Where each arm of a field drone enters the body, a narrow opening is left round the arm's tube, and this part covers it against mud and splash. The tube is 35 mm wide and 40 high with 13 mm corner radii, and the opening round it narrows from about 0.7 mm above the tube to 0.1 mm below it; the body's face is 62 mm wide and reaches from 30 mm above the tube's axis to 28 below, leaning 1° from square to the tube. It sits outdoors in sun and rain, has to stay where it is pushed without fasteners, and is needed 18,000 times a year.

EPDM rubber stands sun and weather, and it can hold itself on by its own stretch. The bore is the tube's shape made 0.6 mm smaller across, 34.4 × 39.4 mm. On the tube its edge stretches by about 1.5%, enough to grip and little enough to slide on by hand.

The outside is round, 55 mm across. That overlaps the opening on every side and stays within the body's face, whose lower edge is only 28 mm from the axis. The collar is 14 mm long, which gives it a seat on the tube, so it doesn't tip. The flat end is pushed against the body. With the face leaning 1°, this is a splash guard and not a pressure seal.

It is moulded along the arm's axis, so bore and outside come from one simple core and cavity. The outer end is chamfered, and shallow grooves run along the top and underside.

CAD program (CadQuery, mm):

```python
"""Root collar."""

import math
import cadquery as cq

DRAFT = 1
TUBE_W, TUBE_H, TUBE_R = 35, 40, 13
COLLAR_D, COLLAR_L, GRIP = 55, 14, 0.6


def tan(a):
    return math.tan(math.radians(a))


collar = (
    cq.Workplane("XY")
    .polyline([
        (0, 0),
        (0, COLLAR_D / 2),
        (COLLAR_L - 1.5, COLLAR_D / 2 - 0.4),
        (COLLAR_L, COLLAR_D / 2 - 1.9),
        (COLLAR_L, 0),
    ])
    .close()
    .revolve(360, (0, 0), (1, 0))
)

# Grip grooves, widening by the draft towards the end of the collar
depth = COLLAR_L - 2
widening = 2 * depth * tan(DRAFT)
groove = (
    cq.Workplane("YZ", origin=(2, COLLAR_D / 2 - 0.1, 0))
    .rect(2.2, 1.2)
    .workplane(offset=depth)
    .rect(2.2 + widening, 1.2 + widening)
    .loft(ruled=True)
)
for middle in (90, 270):
    for a in range(middle - 49, middle + 50, 7):
        collar = collar.cut(groove.rotate((0, 0, 0), (1, 0, 0), a))

tube = (
    cq.Workplane("YZ")
    .rect(TUBE_W - GRIP, TUBE_H - GRIP)
    .extrude(COLLAR_L)
    .edges("|X")
    .fillet(TUBE_R - GRIP / 2)
)
collar = collar.cut(tube)

result = collar
```
